- Keeps a taut copper winding off the sharp ends of a steel ring core.
- Core: 62.5 mm outside, 43.5 mm bore, 30 mm long, with square edges. One cap goes on each end.
- Winding: four enamelled 0.71 mm wires side by side, pulled tight over the cap at every turn, then varnished. The wire must stay at least 0.5 mm off the steel.
- Room: the cap must stay between 20.2 and 32.4 mm from the core's axis, so that the finished coil fits its case.
- 200,000 a year, two per transformer.

Only the core's edges can cut the enamel, so the cap need not cover the whole side. It is a shallow ring channel that covers one end and 3 mm of the inner and outer faces. The taut wire bridges the bare steel between the two caps.

PA6 V0 is injection moulded, parted at the open rim. The side walls are 0.6 mm and the end 0.8 mm. With 0.3 mm of play at the rim, the wire stands 0.9 mm off the sides and 0.8 mm off the ends. The play also lets the cap drop over a wound ring, whose build varies a little.

The outer edges are rounded to 0.8 mm so that the wire bends without a nick. A draft of 0.7 degree frees the channel from the tool. The winding and its varnish bind the cap in place, so it has no clips.

The model, in OpenSCAD:

```openscad
// Core cap. It covers one end of the core with both edges, and holds the wire off the steel.

$fn = 192;

CORE_BORE = 43.5;
CORE_OD = 62.5;
CAP_T = 0.6;
CAP_END = 0.8;
CAP_H = 3.8;
CAP_R = 0.8;
CAP_PLAY = 0.3;
CAP_DRAFT = 0.7;
RING_R = (CORE_OD + CORE_BORE) / 4;
CORE_BUILD = (CORE_OD - CORE_BORE) / 2;
CAP_W = CORE_BUILD + 2 * (CAP_PLAY + CAP_T);

eps = 0.01;
ARC_STEPS = 16;

// Drafted section, w wide at y = 0, with its top corners rounded to r.
// The sides run on below y = 0 by the length of below.
module drafted_section(w, h, r, below = 0) {
    foot = w / 2 + below * tan(CAP_DRAFT);
    cx = w / 2 - (h - r) * tan(CAP_DRAFT) - r / cos(CAP_DRAFT);
    corner = [
        for (i = [0 : ARC_STEPS])
            let (a = CAP_DRAFT + (90 - CAP_DRAFT) * i / ARC_STEPS)
            [cx + r * cos(a), h - r + r * sin(a)]
    ];
    polygon(concat(
        [[-foot, -below], [foot, -below]],
        corner,
        [for (i = [ARC_STEPS : -1 : 0]) [-corner[i][0], corner[i][1]]]
    ));
}

module cap_outside() {
    drafted_section(CAP_W, CAP_H, CAP_R);
}

module channel() {
    drafted_section(CAP_W - 2 * CAP_T, CAP_H - CAP_END, CAP_T / 4, below = eps);
}

rotate_extrude()
    translate([RING_R, 0])
        difference() {
            cap_outside();
            channel();
        }
```
